This rib keeps the shape of a small aircraft's wing at a station where the chord is 293 mm and the section up to 36 mm thick, between 1 mm skins that are bonded to it. Measured forward from the trailing edge and up from the chord line, a 20 mm spar tube passes at 158 and 7 mm, and a cable conduit 16.8 mm across at 125 and 8 mm. A tape lines the inside of the leading edge for 11 mm. After the wing is shut, liquid foam is poured in and must spread past the rib both ahead of the tubes and behind them. The rib passes about 40 N of lift to the spar at 3.8 g. Eighty are needed a year.

With 40 N to carry and foam on both sides, the rib works mainly as a template that sets the skins' distance while the glue and foam cure. Birch plywood of 3 mm does that, gives the skins an edge to bond to, and is laser-cut without tooling.

The outline lies 1.1 mm inside the wing's surface: 1 mm of skin and 0.1 mm of glue. It stops 12 mm short of the leading edge, clear of the tape. At the back it ends 24 mm from the trailing edge, where only about 5 mm is left between the skins.

The spar's hole is 20.2 mm, a glue fit, because the lift goes over there. The conduit's is 17 mm.

Two slots let the foam through: 89 x 14 mm ahead of the spar, where the bay is largest, and 26 x 10 mm behind the conduit. Both have round ends and leave wood above and below, so the rib stays one stiff piece until the foam has set.

The model, in OpenSCAD:

```openscad
// Wing rib c.

$fn = 96;

GLUE = 0.1;
PLY = 3;
WING_UPPER = [9.5, 0.4, 0.6, [[0.82, 0.115], [1, 0.055]]];
WING_LOWER = [2, 0.84, 0.93, [[1, 0.03]]];  // flat bottom
WING_FOIL = [WING_UPPER, WING_LOWER];
EDGE = 1.2;  // half the trailing edge
SKIN = 1;
NOSE_LAP = 11;
ROOT_X = 168;
BOOM_X = 528;
TIP_X = 1320;
CHORDS = [[ROOT_X, 322], [BOOM_X, 305], [TIP_X, 222]];
RIB_X = [290, 410, 640, 760, 880, 990, 1150];
RIB_SLOT = [96, 6, 26, 10];
SPAR = [158, 7, 20];  // y, z, diameter
DUCT = [125, 8, 17];  // cable way through the ribs
AFT = 24;
CURVE_STEPS = 120;

function bezier(poles, t) =
    len(poles) == 1
        ? poles[0]
        : bezier([for (i = [0 : len(poles) - 2]) poles[i] + (poles[i + 1] - poles[i]) * t], t);

function chord_at(x) =
    let (i = x < BOOM_X ? 0 : 1, a = CHORDS[i], b = CHORDS[i + 1])
    a[1] + (b[1] - a[1]) * (x - a[0]) / (b[0] - a[0]);

// Height of the straight rear part of an aerofoil half.
function wedge(half, y, inset = 0) = EDGE + y * tan(half[0]) - inset / cos(half[0]);

function nose_poles(half, chord) = [
    for (f = [half[1], half[2]]) [f * chord, wedge(half, f * chord)],
    for (p = half[3]) [p[0] * chord, p[1] * chord + (p[0] < 1 ? EDGE : 0)],
    [chord, 0]
];

// One half as a line and a curve, from aft to the nose.
function foil_side(half, chord, inset = 0, aft = 0) =
    let (
        poles = nose_poles(half, chord),
        speeds = [for (i = [0 : len(poles) - 2]) poles[i + 1] - poles[i]]
    )
    [
        [aft, wedge(half, aft, inset)],
        for (k = [0 : CURVE_STEPS])
            let (p = bezier(poles, k / CURVE_STEPS), d = bezier(speeds, k / CURVE_STEPS))
            p + inset * [d[1], -d[0]] / norm(d)
    ];

// A whole section, with the chord along x.
module foil(kind, chord, inset = 0, aft = 0) {
    upper = foil_side(kind[0], chord, inset, aft);
    lower = foil_side(kind[1], chord, inset, aft);
    polygon([
        each upper,
        for (i = [len(lower) - 2 : -1 : 0]) [lower[i][0], -lower[i][1]]
    ]);
}

// A rib's outline, ending behind the nose tape.
module short_rib_face(kind, chord, aft) {
    intersection() {
        foil(kind, chord, SKIN + GLUE, aft);
        translate([0, -chord / 2])
            square([chord - NOSE_LAP - 1, chord]);
    }
}

module slot(length, height) {
    hull()
        for (side = [-1, 1])
            translate([side * (length - height) / 2, 0])
                circle(d = height);
}

// Of the ribs outboard of the joiner: y, z, length and height.
function front_window(x) = [(chord_at(x) + 148) / 2, 5, chord_at(x) - 204, 14];

x = RIB_X[2];
thickness = PLY;
chord = chord_at(x + thickness / 2);
window = front_window(x);

rotate([90, 0, 90])
    linear_extrude(height = thickness, center = true)
        difference() {
            short_rib_face(WING_FOIL, chord, AFT);
            translate([SPAR[0], SPAR[1]])
                circle(r = SPAR[2] / 2 + GLUE);
            translate([DUCT[0], DUCT[1]])
                circle(d = DUCT[2]);
            for (s = [RIB_SLOT, window])
                translate([s[0], s[1]])
                    slot(s[2], s[3]);
        }
```
